We need 4,000 a year of a cover that closes the front of a breaker case, two to each telecom power system, and that a technician removes without tools while it stays earthed by a lead. The case front is 442 wide and 131 high; measured from its middle and underside, M3 nuts sit at ±212 mm, 8.5 and 123.5 mm up, and a row of breaker noses 432 long and 45 high pokes through, centred 66 mm up. In the AC case the row has a gap of 180 mm, from 72 mm left of the middle to 108 mm right of it, with mains terminals behind; a bought blanking strip, made to snap into a window 46 mm high, closes it. Bought captive thumbscrews press into 5.5 mm holes, the cabinet posts stand 450 mm apart, and a 12 mm test finger must not get past the noses to mains parts.

The breaker row takes nearly the whole width, so the window is 433 x 46 mm: 0.5 mm of gap all round the noses, far too little for a finger. On the AC case that is not enough by itself: without the blanking strip, 180 x 46 mm of the window stands open to the mains terminals, so the strip must be snapped into every AC cover before it is fitted. The window leaves only a few millimetres of sheet at each end.

Side lips 9 mm deep stiffen those ends and guide the cover over the case walls with 0.6 mm of play a side. Over the lips it is 446.2 mm wide, inside the 450 mm between the posts. The lips run from 16 to 116 mm up, past both ends of the window.

Four 5.5 mm holes take the captive screws, in the corners clear of the window. The sheet is 1.5 mm steel, turret punched and bent, then powder coated after an earth stud is welded inside. One shape serves both cases, so a single program and setup covers all 4,000.

The part in OpenSCAD (millimetres):

```openscad
// Front cover.

$fn = 96;

HALF = 221;  // middle to the outside of the walls
T_CASE = 1.5;
CASE_H = 131;
LOW = 8.5;  // rows of screws
HIGH = 123.5;
WINDOW_H = 46;
COVER_LIP = 9;
COVER_LIP_Z = [16, 116];
COVER_PLAY = 0.6;
THUMB_Y = 212;
FERRULE_D = 5.5;
RAIL_Z = 66;
POLE = 18;
WIDE = 27;
DC_POLES = [
    WIDE, WIDE,
    POLE, POLE,
    WIDE, WIDE, WIDE, WIDE, WIDE, WIDE, WIDE, WIDE,
    POLE, POLE, POLE, POLE, POLE, POLE, POLE
];

function sum(v, i = 0) = i < len(v) ? v[i] + sum(v, i + 1) : 0;
ROW = sum(DC_POLES);

t = T_CASE;
y = HALF + COVER_PLAY + T_CASE / 2;
eps = 0.01;

// Block behind the front, as high as the lips, with its front corners rounded.
// over lengthens it at the back, the top and the bottom.
module channel(depth, half, radius, over = 0) {
    translate([-COVER_LIP, 0, COVER_LIP_Z[0] - over])
        linear_extrude(COVER_LIP_Z[1] - COVER_LIP_Z[0] + 2 * over)
            hull() {
                translate([-over, -half])
                    square([depth - radius + over, 2 * half]);
                for (side = [-1, 1])
                    translate([depth - radius, side * (half - radius)])
                        circle(radius);
            }
}

// Folded sheet: the front with a lip on each side
module lips() {
    difference() {
        channel(COVER_LIP, y + t / 2, 2 * t);
        channel(COVER_LIP - t, y - t / 2, t, eps);
    }
}

module window() {
    translate([-t - eps, -(ROW + 1) / 2, RAIL_Z - WINDOW_H / 2])
        cube([t + 2 * eps, ROW + 1, WINDOW_H]);
}

module holes() {
    for (side = [-1, 1], z = [LOW, HIGH])
        translate([-t - eps, side * THUMB_Y, z])
            rotate([0, 90, 0])
                cylinder(h = t + 2 * eps, d = FERRULE_D);
}

difference() {
    union() {
        translate([-t, -(y - 2.5 * t), 0])
            cube([t, 2 * (y - 2.5 * t), CASE_H]);
        lips();
    }
    window();
    holes();
}
```
